We need the link between a steering actuator and the leg that holds the wheel below it, 40 a year. Heights are from the floor, and y = 0 is the steering axis.

The actuator's output is 56 mm across and faces down at height 216. It has six M5 threads on a 42 mm circle, 11 mm deep, and a 20 mm hollow shaft. The leg's top edge is at height 204, from y = -40 to -55 and 112 mm wide, with M5 threads at ±16 and ±42 mm along it. The tyre's top is at height 200. A fixed shroud ends at height 220.

A 5 mm cable comes down the hollow shaft and has to reach the leg's outer side. It must not be pinched. At the tyre the load is 720 N upward and 300 N sideways at floor level.

There are only 20 mm between tyre and shroud. A 14 mm plate from height 204 to 218 leaves 4 mm below and 2 mm above. A 2 mm recess, 56 mm across, centres the actuator's output.

All screws are countersunk: four from above into the leg, six from below into the output. At the leg the moment is 720 N × 47.5 mm + 300 N × 211 mm = 98 N m. Counting only the 59 mm of width between countersinks and groove, the stress is 51 MPa, which 6061-T6 carries easily. The sideways force pulls the most loaded output screw with about 1 kN. The leg screws are pulled harder, as their lever is only the 7.5 mm to the leg's edge: 98 N m / 7.5 mm / 4 = 3.3 kN each. A countersunk M5 of class 8.8 breaks at about 9 kN, so they hold.

The cable lies in a groove 8 mm wide and 10 mm deep, from the shaft out over the leg's edge. It leaves 4 mm of floor. Recess, groove and countersinks lie on two faces, so the plate is milled in two set-ups.

The part in build123d (millimetres):

```python
"""Fork top. z = 0 is its underside, at height 204 from the floor; the steering axis is the z axis."""

from collections import namedtuple
from functools import cache
from build123d import *

LEG_Y = 40
LEG_T = 15
LEG_W = 112
FORK_Z, FORK_T, FORK_NOSE, FORK_SCREW_X = 204, 14, 34, (-42, -16, 16, 42)
FORK_TOP = FORK_Z + FORK_T
GROOVE_W, GROOVE_DEEP = 8, 10
STEER_OUT_D = 56
STEER_OUT_PCD = 42
LEAD_IN = 0.5
CLEARANCE = {2.5: 2.9, 3: 3.4, 4: 4.5, 5: 5.5, 6: 6.6, 8: 9}
SINK = 2.24  # head of ISO 10642 over its thread
POINT = 0.3  # height of a 118 degree point over its diameter
Bore = namedtuple("Bore", "place d depth tap thread sink reamed", defaults=(0, 0, 0, False))
UP = Rot()
DOWN = Rot(180, 0, 0)


def spots(points, facing=UP):
    """Mouths of holes: each has its z axis out of the metal."""
    return [Pos(*p) * facing for p in points]


def ring_of(pcd, count, z, start=0, facing=UP):
    return [Rot(0, 0, start + 360 * k / count) * Pos(pcd / 2, 0, z) * facing for k in range(count)]


def sunk(m, thickness, places):
    return [Bore(p, CLEARANCE[m], thickness + 0.5, sink=SINK * m) for p in places]


def lifted(places, height):
    return [p * Pos(0, 0, height) for p in places]


def spun(points):
    """The solid that a list of (radius, z) corners sweeps about z."""
    return Solid.revolve(Face(Wire.make_polygon([(r, 0, z) for r, z in points])), 360, Axis.Z)


@cache
def drilled_room(d, depth, tap, thread, sink, _reamed):
    """What drill, countersink and tap take out; a thread stands at its major diameter."""
    wall = [(tap / 2, 0), (tap / 2, -thread), (d / 2, -thread)] if tap else [(sink / 2, 0), (d / 2, (d - sink) / 2)] if sink else [(d / 2, 0)]
    return spun([(0, 0), *wall, (d / 2, -depth), (0, -depth - POINT * d)])


def drill(holes):
    add([drilled_room(*h[1:]).moved(h.place) for h in holes], mode=Mode.SUBTRACT)


def disc(d, z0, z1, mode=Mode.ADD, at=(UP,)):
    with Locations(*lifted(at, (z0 + z1) / 2)):
        Cylinder(d / 2, abs(z1 - z0), mode=mode)


def bore(d, z0, z1, at=(UP,)):
    disc(d, z0, z1, Mode.SUBTRACT, at)


def outline(points, plane=Plane.XY):
    """A sketch through corners (u, v), or (u, v, radius) where one is rounded."""
    with BuildSketch(plane) as sketch:
        with BuildLine():
            Polyline(*[p[:2] for p in points], close=True)
        make_face()
        for u, v, radius in (p for p in points if len(p) == 3 and p[2]):
            fillet(sketch.vertices().sort_by_distance((u, v, 0))[0], radius)
    return sketch.sketch


def lead_in(d):
    """The chamfer of a bore's mouth at z = 0."""
    return spun([(0, 0), (d / 2 + LEAD_IN, 0), (d / 2 - LEAD_IN, -2 * LEAD_IN), (0, -2 * LEAD_IN)])


def flat(points, z=0):
    return spots([(x, y, z) for x, y in points])


STEER_FACE = FORK_TOP - 2
STEER_SCREWS = ring_of(STEER_OUT_PCD, 6, 0, 0, DOWN)
FORK_SCREWS = [(x, -LEG_Y - LEG_T / 2) for x in FORK_SCREW_X]
FORK_HOLES = sunk(5, FORK_T, flat(FORK_SCREWS, FORK_T) + STEER_SCREWS)

with BuildPart() as fork:
    extrude(outline([(-LEG_W / 2, -LEG_Y - LEG_T), (LEG_W / 2, -LEG_Y - LEG_T), (LEG_W / 2, FORK_NOSE, 30), (-LEG_W / 2, FORK_NOSE, 30)]), FORK_T)
    bore(STEER_OUT_D, STEER_FACE - FORK_Z, FORK_T)
    add(lead_in(STEER_OUT_D).moved(Pos(0, 0, FORK_T)), mode=Mode.SUBTRACT)
    with BuildSketch(Plane.XY.offset(FORK_T)):
        SlotCenterPoint((0, -LEG_Y), (0, 4), GROOVE_W)
    extrude(amount=-GROOVE_DEEP, mode=Mode.SUBTRACT)
    drill(FORK_HOLES)

result = fork.part
```
